One part gives a mower its three small keys, passes on its stop key and closes the box round the key board against jets of water. Heights are from the ground, x and y from the board's middle. The box is open over 82 × 76 mm with its rim at z 261.5; a frame on hard stops presses from z 263.5. On the −x side a rubber grommet for the cables fills a notch in the rim, from y −11 to 19 and from z 252.5 up to the rim; it is 9.3 mm high before it is pressed in. Switches with their tops at z 259.6 lie under the small keys at x 0 and ±26, y −25, and under two stop plungers at x ±8, y 17. The cover's key holes are 18.8 × 14.8 mm, and the keys show at z 279.5. The plungers wait at z 268.1 and come down 2.8 mm, more than a switch can take. 60,000 a year.

Keys, roof and seal in one piece leave no joint for water, so I press the whole mat in silicone.

Its edge is a band 2 mm wide and 2.4 mm thick. On the rim the frame squeezes it to 2.0 mm, by 17%. Over the grommet the rubber below gives too: an equally thick band and the grommet, 11.7 mm together, would be pressed into 11 mm, by only 6% if both are equally hard. That is too little against jets, so the band reaches 1 mm lower there: 12.7 mm of rubber in 11 mm, a squeeze of 13%. This step is 1.8 mm wide and runs from y −11.2 to 19.2, 0.2 mm more than the notch at each end, so that it also presses against the notch's sides. Inside the band the mat is only 0.8 mm thick, so that it gives under a finger.

The small keys are 17.6 × 13.6 mm, hollow with 2 mm walls, and pass the cover with at least 0.4 mm on each side. A stem of 4.5 mm inside each one ends 0.2 mm above its switch, so nothing is pressed at rest.

For the stop key two solid columns run through the mat, from z 268 down to 259.8. Once the switch is down, the column's 8.2 mm of rubber shortens and takes up the rest of the plunger's stroke, which would otherwise crush the switch.

The part in FreeCAD (millimetres):

```python
"""Keypad."""

import math
import FreeCAD as App
import Part
from FreeCAD import Vector

DRAFT = 1  # degrees
KEYS_X = 16  # middle of the keys, from the mower's middle
KEY_Y, KEY_PITCH, KEY_SIZE, KEY_TOP = -228, 26, (18, 14), 279.5
BOARD = 1.6
KEY_BOARD_AT = (KEYS_X, -203)
KEY_BOARD_Z = 253
SWITCH_HEIGHT = 5
KEY_ROOM = (82, 76)
KEY_NOTCH = (-11, 19)  # the grommet's notch in the rim: y, y
KEY_RIM = 261.5
MAT_SEAL = 2
MAT_SQUEEZE = 0.4
MAT_STEP = 1  # the band reaches so much lower over the grommet, which gives too
MAT_WEB = 0.8
KEY_FRAME_Z = 263.5
KEYPAD_Z = 268
BUTTON_D = 4.5
STOP_SWITCHES = [(-8, 17), (8, 17)]


def slope(degrees):
    return math.tan(math.radians(degrees))


def shifted(points, by):
    return [(p[0] + by[0], p[1] + by[1]) for p in points]


def boss(d, root, tip, at=(0, 0), draft=DRAFT):
    """A drafted round, d across at its tip."""
    height = abs(tip - root)
    wide, narrow = d / 2 + height * slope(draft), d / 2
    low, high = (wide, narrow) if tip > root else (narrow, wide)
    return Part.makeCone(low, high, height, Vector(at[0], at[1], min(root, tip)))


def bosses(d, root, tip, places, draft=DRAFT):
    return [boss(d, root, tip, at, draft) for at in places]


def outline(x0, x1, y0, y1, z, r=0.0):
    """A rectangle with rounded corners, at height z."""
    if not r:
        return Part.makePolygon([Vector(x0, y0, z), Vector(x1, y0, z), Vector(x1, y1, z), Vector(x0, y1, z), Vector(x0, y0, z)])
    m = r * (1 - math.sqrt(0.5))
    return Part.Wire([
        Part.LineSegment(Vector(x0 + r, y0, z), Vector(x1 - r, y0, z)).toShape(),
        Part.Arc(Vector(x1 - r, y0, z), Vector(x1 - m, y0 + m, z), Vector(x1, y0 + r, z)).toShape(),
        Part.LineSegment(Vector(x1, y0 + r, z), Vector(x1, y1 - r, z)).toShape(),
        Part.Arc(Vector(x1, y1 - r, z), Vector(x1 - m, y1 - m, z), Vector(x1 - r, y1, z)).toShape(),
        Part.LineSegment(Vector(x1 - r, y1, z), Vector(x0 + r, y1, z)).toShape(),
        Part.Arc(Vector(x0 + r, y1, z), Vector(x0 + m, y1 - m, z), Vector(x0, y1 - r, z)).toShape(),
        Part.LineSegment(Vector(x0, y1 - r, z), Vector(x0, y0 + r, z)).toShape(),
        Part.Arc(Vector(x0, y0 + r, z), Vector(x0 + m, y0 + m, z), Vector(x0 + r, y0, z)).toShape(),
    ])


def around(at, size, grow=0.0):
    return at[0] - size[0] / 2 - grow, at[0] + size[0] / 2 + grow, at[1] - size[1] / 2 - grow, at[1] + size[1] / 2 + grow


def pad(x0, x1, y0, y1, root, tip, r=0.0, draft=DRAFT):
    """A drafted block with rounded corners, of the given size at its tip."""
    grow = abs(tip - root) * slope(draft)
    wide = outline(x0 - grow, x1 + grow, y0 - grow, y1 + grow, root, r and r + grow)
    return Part.makeLoft([wide, outline(x0, x1, y0, y1, tip, r)], True, True)


def key_places():
    return [(KEYS_X + k * KEY_PITCH, KEY_Y) for k in (-1, 0, 1)]


def small_keys():
    return shifted(key_places(), (-KEY_BOARD_AT[0], -KEY_BOARD_AT[1]))


def room(grow):
    return around((0, 0), KEY_ROOM, grow)


web = KEY_FRAME_Z - MAT_WEB
switch = KEY_BOARD_Z + BOARD + SWITCH_HEIGHT

part = pad(*room(0.2 + MAT_SEAL), KEY_RIM - MAT_SQUEEZE, KEY_FRAME_Z, 4 + MAT_SEAL)
part = part.fuse([pad(*around(at, KEY_SIZE, -0.2), KEY_FRAME_Z, KEY_TOP, 4) for at in small_keys()]).removeSplitter()
part = part.makeFillet(1, [e for e in part.Edges if abs(e.CenterOfMass.z - KEY_TOP) < 0.001])
part = part.cut(pad(*room(0.2), KEY_RIM - 1, web, 4))
part = part.cut([pad(*around(at, KEY_SIZE, -2.2), web - 1, KEY_TOP - 2.5, 2) for at in small_keys()])
# the small keys' stems, and the stop key's two columns, which take up its overtravel
part = part.fuse(bosses(BUTTON_D, KEY_TOP - 2, switch + 0.2, small_keys()) + bosses(BUTTON_D, web, switch + 0.2, STOP_SWITCHES))
part = part.fuse(bosses(BUTTON_D, KEY_FRAME_Z, KEYPAD_Z, STOP_SWITCHES))
# the band's step over the grommet, a little longer than the notch
edge, (front, rear) = room(0.2)[0], KEY_NOTCH
part = part.fuse(pad(edge - MAT_SEAL + 0.1, edge - 0.1, front - 0.2, rear + 0.2, KEY_RIM, KEY_RIM - MAT_SQUEEZE - MAT_STEP))

result = part.removeSplitter()
Part.show(result)
```
